The robot arm's second joint lies across the first and needs a housing, 60 a year, rainproof.

Datum: the joint's axis; distances run back from its output seam.
- Output bearing: 80 × 13 mm, from 7 to 20, under a 104 mm ring with twelve M4 screws on an 88 mm circle.
- Drive: enters from the rear. Its greased gear is 87 mm across. Its 98.6 mm plate stops at 63.5, on twelve M3 screws on a 93 mm circle; an 87.98 mm spigot, from 60.5 to 63.5, centres it. Three M3 tips on a 92 mm circle, one of them opposite the first joint's hub and each midway between two screws, end level with its face and need 2 mm of free depth.
- A 104 mm cap closes the rear at 126.5.
- First joint's hub: 90 mm across, its axis square to ours at 62. It ends 55 mm from our axis and is 10 mm long, with eight radial M4 threads 60.2 mm from our axis, evenly spaced and two of them parallel to it. A rubber band 10 mm wide covers their screws.
- Leads rise through the hub's middle to the motor room, never through the grease.

Both joints peak at 157 N m.

Two round bodies cross here, so neither turning nor tube gives the shape. The outside and neck are milled from a 6061 block and the bores are finished on the lathe. At 60 a year this avoids a casting that would need the same boring.

The barrel is 104 mm across to match ring and cap. Its bores step from the 80 mm bearing seat to an 88 mm gear room and a 99 mm motor room, which leaves 2.5 mm of wall round the motor room. The last step stops the drive, and the gear room centres its spigot. Only 0.3 mm parts the pockets for the three M3 tips from the gear room, so they must be drilled before that bore is finished, or they bulge into the spigot's fit.

The 100 mm neck ends 65 mm from the axis, with a 90.05 mm socket, 10 mm deep, over the hub. Eight countersunk screws enter from the side. With a square end to the neck, their countersinks would stop 0.02 mm short of it and leave a knife edge under the rubber band. The end therefore has a chamfer 0.3 mm deep and 0.5 mm long, which leaves 0.3 mm of metal beside them at the end face. Sealant in the socket keeps the rain out. The chamfer opens the countersinks under the band's rim, so the screws' heads are bedded in sealant too. This joint's 157 N m tilts the neck on the hub, which puts 2 × 157 / (8 × 0.045) = 870 N on the worst screw. The first joint's 157 N m twists the neck and adds 157 / (8 × 0.045) = 436 N at right angles. Together the worst screw takes √(870² + 436²) = 970 N; an M4 of class 10.9 shears only above 4 kN. A 4 mm fillet blends neck and barrel.

A 16 mm wide slot leads from the neck into the motor room. Its floor leaves 3 mm over the gear room, so leads and grease stay apart.

CAD program (CadQuery, mm):

```python
"""Shoulder housing. The joint's axis is z, with the output seam at z = 0; the brief's distances run toward -z, and the neck points to +x."""

import math
import cadquery as cq

WALL = 2.5
HUB_BLEND = 4  # where a neck runs into its barrel
HUB_TOP, NECK_GAP, NECK_SCREW_Z, NECK_SUNK = 11, 1, 5.8, 0.3
NECK_EDGE = (0.3, 0.5)  # depth and length of the chamfer on the neck's end
COLLAR_WALL = 6
RING_SCREWS = 12

od, length = 104, 126.5
race, race_width = 80, 13  # crossed roller bearing: outside, width
ring = (7, 4)  # bearing ring: thickness, screw
cup = 32  # flexspline: length
room = 88  # the housing's bore round the gear
screws = 12  # in each ring that carries the torque by friction

bore = od - 2 * WALL
pcd = od - 12  # cap posts
case_pcd = od - 11
ring_pcd = race + 8
z_ring = -ring[0]
z_bearing = z_ring - race_width
z_spline = z_bearing - 10
z_cup = z_spline - cup
z_step = z_cup - 1.5

z, d, reach = 62, 100, 65  # the neck: distance below the seam, outside, end
hub, screw = 90, 4
NECK_SCREW_COUNT = 8  # under the rubber band
CLEAR = {3: 3.4, 4: 4.5}  # ISO 273 medium
POST_ANGLE = 60


def turned(profile, plane=cq.Plane.XY()):
    """Revolves (diameter, z) points."""
    solid = (
        cq.Workplane("XZ")
        .polyline([(p[0] / 2, p[1]) for p in profile])
        .close()
        .revolve(360, (0, 0, 0), (0, 1, 0))
    )
    return cq.Workplane(obj=solid.val().moved(plane.location))


# barrel with neck
barrel = (
    cq.Workplane(cq.Plane((0, 0, -length), (-1, 0, 0), (0, 0, 1)))
    .circle(od / 2)
    .extrude(length + z_ring)
)
neck = cq.Workplane(cq.Plane((0, 0, -z), (0, 0, 1), (1, 0, 0))).circle(d / 2).extrude(reach)
part = (
    barrel.union(neck)
    .edges()
    .filter(lambda e: e.geomType() not in ("LINE", "CIRCLE"))
    .fillet(HUB_BLEND)
)

# Bearing seat from the front; gear room and motor room from the rear.
part = part.cut(
    turned(
        [
            (0, z_ring),
            (race + 1, z_ring),
            (race, z_ring - 0.5),
            (race, z_bearing),
            (race - 8, z_bearing),
            (race - 8, z_bearing - 3),
            (room, z_bearing - 3),
            (room, z_step),
            (bore, z_step),
            (bore, -length + 0.5),
            (bore + 1, -length),
            (0, -length),
        ]
    )
)
part = part.cut(
    cq.Workplane(origin=(0, 0, z_ring))
    .polarArray(ring_pcd / 2, 180 / RING_SCREWS, 360, RING_SCREWS)
    .circle(ring[1] / 2)
    .extrude(-10)
)
# Evenly spaced, and clear of the cap posts and the cable way.
part = part.cut(
    cq.Workplane(origin=(0, 0, z_step))
    .polarArray(case_pcd / 2, 180 / screws, 360, screws)
    .circle(3 / 2)
    .extrude(9)
)
# drilled room for the tips of the cap posts
tip = turned([(0, 0), (CLEAR[3], 0), (CLEAR[3], 2), (0, 2 + 0.3 * CLEAR[3])]).val()
part = part.cut(
    cq.Workplane(origin=(0, 0, z_step))
    .polarArray(pcd / 2, POST_ANGLE, 360, 3)
    .eachpoint(lambda loc: tip.moved(loc))
)

# neck socket
neck_plane = cq.Plane((reach, 0, -z), (0, 0, 1), (1, 0, 0))
neck_bore, depth = hub + 0.05, HUB_TOP - NECK_GAP
part = part.cut(
    turned(
        [(0, 0), (neck_bore + 1, 0), (neck_bore, -0.5), (neck_bore, -depth), (0, -depth)],
        neck_plane,
    )
)
deep, long = NECK_EDGE  # without this chamfer the countersinks leave a knife edge under the band
part = part.cut(
    turned([(d - 4 * deep, long), (d + 2 * deep, -2 * long), (d + 2 * deep, long)], neck_plane)
)

# Clearance holes for ISO 10642 screws, whose heads end NECK_SUNK under the plane.
top = 1.12 * screw + NECK_SUNK
sink = top - CLEAR[screw] / 2
countersink = cq.Solid.makeCone(CLEAR[screw] / 2, top, sink, cq.Vector(0, 0, -sink))
for k in range(NECK_SCREW_COUNT):
    a = math.radians(k * 360 / NECK_SCREW_COUNT)
    way = cq.Vector(0, math.sin(a), math.cos(a))
    origin = cq.Vector(reach + NECK_GAP - NECK_SCREW_Z, 0, -z) + way * (d / 2)
    plane = cq.Plane(origin, (1, 0, 0), way)
    part = part.cut(cq.Workplane(plane).circle(CLEAR[screw] / 2).extrude(-8))
    part = part.cut(cq.Workplane(obj=countersink.moved(plane.location)))

# cable slot, from the middle of the neck to behind the gear plate
slot_depth = reach - room / 2 - 3
x0, x1 = -min(d / 2 - COLLAR_WALL - 2, 36), 8
slot = (
    cq.Workplane(neck_plane)
    .center((x0 + x1) / 2, 0)
    .rect(x1 - x0, 16)
    .extrude(-slot_depth)
    .edges("|X")
    .fillet(6)
)

result = part.cut(slot)
```
